When the mower backs into a wall, this part at its right rear corner must touch first. Datum: ground under the rear axle's middle, x rearward, y to the right, z up.

It covers the end of a leg of the body, cut off at z 110. There the leg's rear edge runs from x 146, y 140 through x 144, y 154 to x 131, y 184; by z 140 it lies 11 to 15 mm further forward. A tab hangs from the leg, with its rear face at x 132 and a 3.9 mm hole at y 161, z 95, reached from the front.

The battery door ends at x 147 and stays still while the body moves 5 mm. The tyre ends at x 96. Stay outside y 132, within y 200, and above z 60.

One corner may take the full push, 100 N. It stands in sun and rain and is in plain view. Make 30,000 a year.

To lead the door even after 5 mm of travel, the cap must reach past x 152; its rear edge lies at about x 153.

It is a shell with 2.2 mm walls, open in front and at the top, that slips forward over the leg's end. It overlaps the leg up to about z 140 on the inner side and z 118 on the outer, and closes underneath at z 68. The front edge at x 118 lies 22 mm behind the tyre, and 17 mm when the body has moved forward.

Inside, a 7.4 mm stud runs forward from the rear wall to the tab. A push on the wall goes through the stud into the tab. The rearmost edge lies about 22 mm inboard of the stud, so tab and screw also take 100 × 22 = 2,200 N mm of bending, still to be tested. The screw enters from the front, into an 11.5 mm deep hole, so no head shows.

ASA keeps its colour in sunlight. Opening forward, the cap is drawn along x; the stud and its hole lie along the same line, so no slide is needed.

The model, in CadQuery:

```python
"""Right bumper cap."""

import math
import cadquery as cq

PILOT = 2.7
BOSS = 7.4
PILOT_DEPTH = 11.5
CAP_WALL, CAP_FRONT = 2.2, 118
CAP_NET = [  # the caps stand more than the bump travel behind the battery door
    [(100, 184, 68), (136, 183, 69), (144.5, 160, 69.2), (145.5, 142, 69.2), (100, 140, 68)],
    [(100, 188, 73), (140, 186.5, 74), (150.5, 160, 75), (152.5, 138, 75), (100, 136, 73)],
    [(100, 188.5, 108), (136, 187, 108), (150.5, 157, 108), (154, 136.8, 108), (100, 135, 108)],
    [(100, 187, 146), (116, 186, 146), (134, 157, 146), (137, 137.5, 146), (100, 136, 146)],
]
CAP_BLENDS = ([0, 4, 3, 2.5, 0], [0, 3, 12, 0])
CAP_TOP = [(120, 141), (156, 140.5), (183, 118), (200, 118)]  # y, z
CAP_SCREW = (132, 161, 95)
DRAFT = math.tan(math.radians(1))


def blended(points, blends, closed):
    """Each corner of a polygon as the three poles of its blend, and the poles of every span."""
    poles, spans, n = [], [], len(points)
    for i, (p, size) in enumerate(zip(points, blends)):
        if poles:
            spans.append([len(poles) - 1, len(poles)])
        if size:
            a, b = (p + (q - p) * min(size / (q - p).Length, 0.45) for q in (points[i - 1], points[(i + 1) % n]))
            spans.append([len(poles), len(poles) + 1, len(poles) + 2])
        poles += [a, p, b] if size else [p]
    return poles, spans + [[len(poles) - 1, 0]] * closed


def inset(net, depth):
    """The net moved inward by a wall's thickness. Its first and last loop stay flat."""
    n, moved = len(net[0]), []
    middle = sum((p for loop in net for p in loop), cq.Vector()) * (1 / (n * len(net)))
    swept = sum(
        (net[k][i] - middle).dot((net[k][(i + 1) % n] - net[k][i]).cross(net[k + 1][i] - net[k][i]))
        for k in range(len(net) - 1)
        for i in range(n)
    )
    for k, loop in enumerate(net):
        moved.append([])
        for i, p in enumerate(loop):
            along = [p - loop[i - 1], loop[(i + 1) % n] - p]
            across = [p - net[k - 1][i]] * (k > 0) + ([net[k + 1][i] - p] if k + 1 < len(net) else [])
            normals = [a.cross(b).normalized() * -math.copysign(1, swept) for a in along for b in across]
            if k in (0, len(net) - 1):
                cap = sum((loop[j - 1].cross(loop[j]) for j in range(n)), cq.Vector()).normalized()
                cap = cap * (math.copysign(1, swept) * (-1 if k else 1))
                normals += [cap, cap]
            x, y, z = (
                sum((m * m.dot(e) for m in normals), e * 0.03)
                for e in (cq.Vector(1, 0, 0), cq.Vector(0, 1, 0), cq.Vector(0, 0, 1))
            )
            b = sum(normals, cq.Vector()) * depth
            step = (y.cross(z) * b.x + z.cross(x) * b.y + x.cross(y) * b.z) * (1 / x.dot(y.cross(z)))
            moved[-1].append(p + step + cap * (depth - step.dot(cap)) if k in (0, len(net) - 1) else p + step)
    return moved


def patch(poles):
    """A face from a grid of Bezier poles, two or three each way."""
    if len(poles) > 2 and len(poles[0]) == 2:
        poles = [list(row) for row in zip(*poles)]
    if len(poles) == 2:
        return cq.Face.makeRuledSurface(*(cq.Edge.makeBezier(row) for row in poles))

    def at(a, b, c, t):
        return a * (1 - t) ** 2 + b * (2 * t * (1 - t)) + c * t ** 2

    first, last = [row[0] for row in poles], [row[-1] for row in poles]
    sides = [poles[0], last, poles[-1][::-1], first[::-1]]
    border = cq.Wire.assembleEdges([cq.Edge.makeBezier(side) for side in sides])
    steps = [i / 5 for i in range(1, 5)]
    inner = [at(*(at(*row, v) for row in poles), u) for u in steps for v in steps]
    return cq.Face.makeNSidedSurface(border.Edges(), inner)


def skin(net, round_blends, cross_blends, depth=0):
    """A sculpted solid: a loft through the loops of a net, with every crease blended and both ends flat."""
    net = [[cq.Vector(p) for p in loop] for loop in net]
    for k in (0, -1):
        normal = sum((net[k][j - 1].cross(p) for j, p in enumerate(net[k])), cq.Vector()).normalized()
        level = sum(p.dot(normal) for p in net[k]) / len(net[k])
        net[k] = [p + normal * (level - p.dot(normal)) for p in net[k]]
    loops = [blended(loop, round_blends, True) for loop in (inset(net, depth) if depth else net)]
    columns = [blended(list(column), cross_blends, False) for column in zip(*(poles for poles, _ in loops))]
    faces = [
        patch([[columns[i][0][j] for j in up] for i in span])
        for span in loops[0][1]
        for up in columns[0][1]
    ]
    for poles, spans in (loops[0], loops[-1]):
        edges = [cq.Edge.makeBezier([poles[i] for i in span]) for span in spans]
        faces.append(cq.Face.makeFromWires(cq.Wire.assembleEdges(edges)))
    return cq.Solid.makeSolid(cq.Shell.makeShell(faces))


def outline(points, blends):
    """A closed flat outline with blended corners."""
    poles, spans = blended([cq.Vector(p) for p in points], blends, True)
    edges = [
        cq.Edge.makeBezier([poles[i] for i in s]) if len(s) == 3 else cq.Edge.makeLine(*(poles[i] for i in s))
        for s in spans
    ]
    return cq.Face.makeFromWires(cq.Wire.assembleEdges(edges))


def hole(origin, direction, depth, d):
    """A cored hole with draft, d across at half its depth."""
    taper = DRAFT * 0.65 * depth
    return cq.Solid.makeCone((d + taper) / 2, (d - taper) / 2, depth, cq.Vector(origin), cq.Vector(direction))


def cap_body(side, depth=0):
    net = [[(x, side * y, z) for x, y, z in loop] for loop in CAP_NET]
    return cq.Workplane(obj=skin(net, *CAP_BLENDS, depth))


def over_cap(side):
    points = [*CAP_TOP, (CAP_TOP[-1][0], 220), (CAP_TOP[0][0], 220)]
    face = outline([(90, side * y, z + 1) for y, z in points], [0, 2, 2, 0, 0, 0])
    return cq.Solid.extrudeLinear(face, cq.Vector(120, 0, -4))


side = 1

x, y, z = CAP_SCREW
stud = cq.Solid.makeCone(BOSS / 2, BOSS / 2 + 0.25, 22, cq.Vector(x + 0.15, side * y, z), cq.Vector(1, 0, 0))
front = cq.Workplane("XY", origin=(80, -200, 50)).box(CAP_FRONT - 80, 400, 110, centered=False)

result = (
    cap_body(side)
    .cut(cap_body(side, CAP_WALL).cut(stud))
    .cut(over_cap(side))
    .cut(front)
    .cut(hole((x, side * y, z), (1, 0, 0), PILOT_DEPTH, PILOT))
)
```
